We need the fixed strip along the back of a lift-top desk. It roofs the cable bay and carries the lid's hinges. From the desk's back edge, the bay's two walls stand at 0 to 18 mm and 82 to 107 mm; they are 1,604 mm long and stand between two 18 mm end panels, which the strip also covers. Its upper face is flush with an 18 mm lid.

The lid turns on a line 98.5 mm from the back edge, level with the upper face, with a 1 mm gap between lid and strip. Four concealed hinges sit in the facing edge at ±295 and ±741 mm from the middle. Each body is 12 mm wide: 60 mm long for the first 5 mm of depth, then 32 mm long to 18.5 mm. Its two screws, 3.5 x 30, are 23 mm either side of centre. Someone leaning on the open lid puts about 0.9 kN on an outer hinge. Quantity: 4,000 a year, for indoor use.

Everything here hangs on screws driven into an edge, so the strip is solid ash with the grain lengthwise. The screws then cross the grain; in plywood they would run between plies. It is 98 mm wide, 18 mm thick and 1,640 mm long, which covers both end panels.

The four stepped mortises are 0.3 mm larger than the hinge bodies and have round ends, so a cutter can make them directly. They leave 2.85 mm of wood above and below the 12 mm body. Pilot holes are 2.5 mm and 31 mm deep.

Eight dowel holes, 8 mm across, locate the strip on the two walls. They are 12 mm deep from below and leave 6 mm under the show face. The upper edges are eased 1 mm. The strip is planed, routed, bored, stained and lacquered.

The model, in CadQuery:

```python
"""Top strip."""

import cadquery as cq

LENGTH = 1640
BOARD = 18
EASE = 1
STRIP_W = 98
WALL_X = (BOARD / 2, STRIP_W - 8)  # the walls' dowels; the outer wall closes the cable bay
DOWEL_D = 8
DOWEL_IN_FACE = 12
WALL_DOWEL_Y = (-660, -220, 220, 660)
HINGE_Y, HINGE_W, HINGE_SCREW_Y = (-741, -295, 295, 741), 12, 23
HINGE_STEPS, MORTISE_PLAY = ((60, 5), (32, 18.5)), 0.3  # length and depth of ears and body
HINGE_PILOT, HINGE_PILOT_DEPTH = 2.5, 31
SIDES = (-1, 1)
FRONT = cq.Workplane("YZ", origin=(STRIP_W, 0, BOARD / 2))

strip = (
    cq.Workplane("XY")
    .box(STRIP_W, LENGTH, BOARD, centered=(False, True, False))
    .faces(">Z")
    .edges()
    .chamfer(EASE)
)
strip = (
    strip.copyWorkplane(cq.Workplane("XY"))
    .pushPoints([(x, y) for x in WALL_X for y in WALL_DOWEL_Y])
    .circle(DOWEL_D / 2)
    .cutBlind(DOWEL_IN_FACE)
)

mortises = [(y, 0) for y in HINGE_Y]
for length, depth in HINGE_STEPS:
    strip = (
        strip.copyWorkplane(FRONT)
        .pushPoints(mortises)
        .slot2D(length + MORTISE_PLAY, HINGE_W + MORTISE_PLAY)
        .cutBlind(-depth)
    )

hinge_screws = [(y + s * HINGE_SCREW_Y, 0) for y in HINGE_Y for s in SIDES]
strip = (
    strip.copyWorkplane(FRONT)
    .pushPoints(hinge_screws)
    .hole(HINGE_PILOT, HINGE_PILOT_DEPTH)
)

result = strip
```
